- One of the feet on which the thin plastic body of a robot stands. It joins the skirt's inside, near the hem, to the steel base plate.
- Datum: the foot's screw axis, at the base plate's top.
- A threaded metal insert goes into the foot from below: flange 16 mm across and 2 thick, resting on the plate, then a shank 10 mm across and 12 long.
- Skirt: 3.1 mm wall, hem 5 mm above the plate. Its inside lies about 34 mm outward from the axis, nearly upright, and is turned about 4° from square to that line.
- The hem must rest on the foot, so that the body's height is set while they are joined.
- Load: 58 N up or down when somebody shoves the robot's shoulder.
- Mopped floors, household cleaner.
- 100 a year.

The foot has to match a curved skin that stands askew to it, and only 100 are needed. Sintered nylon gives that shape without a tool, and the foot is bonded in place.

- A wall 2.9 mm thick follows the skin, 44 mm wide and up to 27 mm above the hem. That is over 1,100 mm² of bond for 58 N.
- A ledge 2 mm thick runs out under the hem and stops 1 mm short of the outer skin. It sets the height and stays out of sight.
- The load acts 34 mm from the wall. The 3 mm floor alone would see 58 × 34 / 66 = 30 MPa, too much for nylon over the years. An upright rib in the middle, 3 mm thick and up to 26 mm high, takes the bending instead.
- The 16 mm boss stands on the insert's flange. Its 10.2 mm hole leaves a bond line of 0.1 mm round the shank.

The model, in build123d:

```python
"""Front right tab, where it stands in the robot: the origin lies on the floor in the robot's middle, z is up and the robot faces -y.
The foot's screw axis is at x = -231.9, y = -113.1, and the base plate's top at z = 25."""

import math
from functools import cache
from build123d import *

FIT = 0.1  # bond line between a shell and what is glued to it
BASE = (Align.CENTER, Align.CENTER, Align.MIN)
BODY_ROWS = (
    (10, 298, 272, 298, 2.0, 2.3),
    (60, 295, 274, 302, 2.0, 2.3),
    (120, 259, 247, 268, 2.0, 2.3),
    (190, 211, 199, 215, 2.0, 2.3),
    (270, 165, 141, 158, 2.0, 2.3),
    (350, 140, 104, 122, 2.1, 2.3),
    (420, 140, 97, 111, 2.2, 2.3),
    (490, 153, 104, 115, 2.3, 2.3),
    (570, 169, 116, 131, 2.3, 2.3),
    (660, 181, 120, 149, 2.3, 2.3),
    (740, 174, 109, 147, 2.3, 2.3),
    (810, 150, 91, 124, 2.3, 2.3),
    (875, 127, 74, 100, 2.3, 2.5),
    (935, 116, 74, 88, 2.3, 2.7),
    (1000, 123, 86, 87, 2.4, 2.7),
    (1070, 136, 100, 90, 2.7, 2.7),
    (1135, 141, 98, 91, 2.9, 2.8),
    (1182, 141, 86, 84, 2.9, 2.8),
    (1208, 135, 75, 73, 2.8, 2.7),
    (1222, 116, 66, 64, 2.6, 2.6),
    (1227, 88, 59, 58, 2.4, 2.4),
    (1230, 64, 53, 53, 2.1, 2.1),
    (1236, 51, 49, 49, 2.0, 2.0),
    (1246, 47, 47, 47, 2.0, 2.0),
    (1258, 47, 47, 47, 2.0, 2.0),
    (1272, 47, 47, 47, 2.0, 2.0),
)
BODY_WALL = 3.1  # sheet of 4.5, formed over a raised tool: the inside holds its size, and this is the mean wall
HEM_Z = 30
FLANK_STEP = (2.4, 1.4)
CHASSIS_Z = 21
CHASSIS_T = 4
CHASSIS_TOP = CHASSIS_Z + CHASSIS_T
TAB_R, TAB_TURN, TAB_BOSS, TAB_REACH, TAB_W, TAB_H, TAB_WALL, TAB_LEDGE = 258, {-1: 26, 1: 14}, 16, 70, 44, 29, 3, (1, 2)  # the ledge: set back from the skin, thick
TAB_FLANGE, TAB_SHANK, TAB_BOSS_H = 2, (10, 12), 18  # the insert's flange covers the base plate's 9 mm screw hole wherever the screw sits in it, so the screw clamps metal only


def tab_place(side, way):
    return Rot(0, 0, 90 - side * 90 + side * way * TAB_TURN[way]) * Pos(TAB_R, 0)


def fair(rows):
    """The natural cubic spline through the rows, as a function of the row's number."""
    gaps = [math.dist(a[:4], b[:4]) for a, b in zip(rows, rows[1:])]
    bends = [[0.0] * len(rows[0]) for _ in rows]
    for _ in range(30):
        for k, (g, h) in enumerate(zip(gaps, gaps[1:]), 1):
            bends[k] = [(6 * ((c - b) / h - (b - a) / g) - g * p - h * q) / (2 * (g + h)) for a, b, c, p, q in zip(*rows[k - 1:k + 2], bends[k - 1], bends[k + 1])]

    def row(s):
        k = min(max(int(s), 0), len(gaps) - 1)
        t, u = s - k, k + 1 - s
        return [u * a + t * b + gaps[k] ** 2 / 6 * ((u ** 3 - u) * p + (t ** 3 - t) * q) for a, b, p, q in zip(rows[k], rows[k + 1], bends[k], bends[k + 1])]
    return row


def oval(turn, fullness):
    """A point of the unit superellipse."""
    c, s = math.cos(turn), math.sin(turn)
    r = (abs(c) ** fullness + abs(s) ** fullness) ** (-1 / fullness)
    return c * r, s * r


def lofted(spot, stations, wall, around=24, bent=False):
    """The solid through the sections spot(station, turn), which run anticlockwise; wall(station) moves its face inward. A bent one has two seams, which keep it from twisting."""
    wires = []
    for s in stations:
        turns = [math.tau * (k / around + 0.25) for k in range(around)]
        points = [spot(s, t) - (spot(s, t + 1e-4) - spot(s, t - 1e-4)).cross(spot(s + 1e-3, t) - spot(s - 1e-3, t)).normalized() * wall(s) for t in turns]
        if s in (stations[0], stations[-1]):  # the ends are flat
            across = (spot(s, 0) - spot(s, math.pi)).cross(spot(s, math.pi / 2) - spot(s, -math.pi / 2)).normalized()
            middle = sum(points, Vector()) / around
            points = [p - across * (p - middle).dot(across) for p in points]
        if bent:
            ring, half = points * 2, around // 2
            way = lambda k: (ring[k + 1] - ring[k - 1]) * (2 / 3) - (ring[k + 2] - ring[k - 2]) / 12
            wires.append(Wire([Edge.make_spline(ring[k:k + half + 1], [way(k) / pace, way(k + half) / pace], parameters=[pace * i for i in range(half + 1)], scale=False) for k, pace in ((0, 1), (half, 2))]))
        else:
            wires.append(Wire([Edge.make_spline(points, periodic=True, parameters=list(range(around + 1)))]))
    return Solid.make_loft(wires)


def halved(count):
    return [k / 2 for k in range(2 * count - 1)]


body_row = fair(BODY_ROWS)


def body_spot(s, turn):
    z, half, front, back, full_front, full_back = body_row(s)
    depth, full = (back, full_back) if math.sin(turn) > 0 else (front, full_front)
    full += (min(full_front, full_back) - full) * max(0, 1 - 2 * abs(math.sin(turn)))  # both halves curve alike at the seam, so that it lies on the widest line
    u, v = oval(turn, full)
    return Vector(half * u, depth * v, z)


def flank_step(s):
    low, high = FLANK_STEP
    return max(high, low - (low - high) * s / 6)


@cache
def flanks(wall):
    """The skirt with the step of its flanks all round."""
    return lofted(body_spot, halved(10), lambda s: wall - flank_step(s), 32)


def foot_boss(*places):
    """Bosses that stand on the flanges of their inserts."""
    with Locations(*[place * Pos(0, 0, CHASSIS_TOP + TAB_FLANGE) for place in places]):
        Cylinder(TAB_BOSS / 2, TAB_BOSS_H, align=BASE)
        Cylinder(TAB_SHANK[0] / 2 + FIT, TAB_SHANK[1] + 2, align=BASE, mode=Mode.SUBTRACT)


side = -1
way = -1

floor = Plane(tab_place(side, way)).offset(HEM_Z - FIT - TAB_LEDGE[1])
with BuildSketch() as outline:
    with Locations((-TAB_BOSS / 2 - 1, 0)):
        Rectangle(TAB_REACH, TAB_W, align=(Align.MIN, Align.CENTER))
with BuildPart() as part:
    extrude(floor * outline.sketch, amount=TAB_H)
    add(flanks(BODY_WALL + FIT), mode=Mode.INTERSECT)
    with BuildPart(mode=Mode.SUBTRACT):
        with BuildSketch(floor.offset(TAB_WALL)):
            Rectangle(2 * TAB_REACH, 2 * TAB_W)
            Rectangle(2 * TAB_REACH, TAB_WALL, align=(Align.MIN, Align.CENTER), mode=Mode.SUBTRACT)
        extrude(amount=TAB_H)
        add(flanks(BODY_WALL + TAB_WALL), mode=Mode.INTERSECT)
    with BuildPart():
        extrude(floor * outline.sketch, amount=TAB_LEDGE[1])
        add(flanks(TAB_LEDGE[0]), mode=Mode.INTERSECT)
    foot_boss(tab_place(side, way))

result = part.part
```
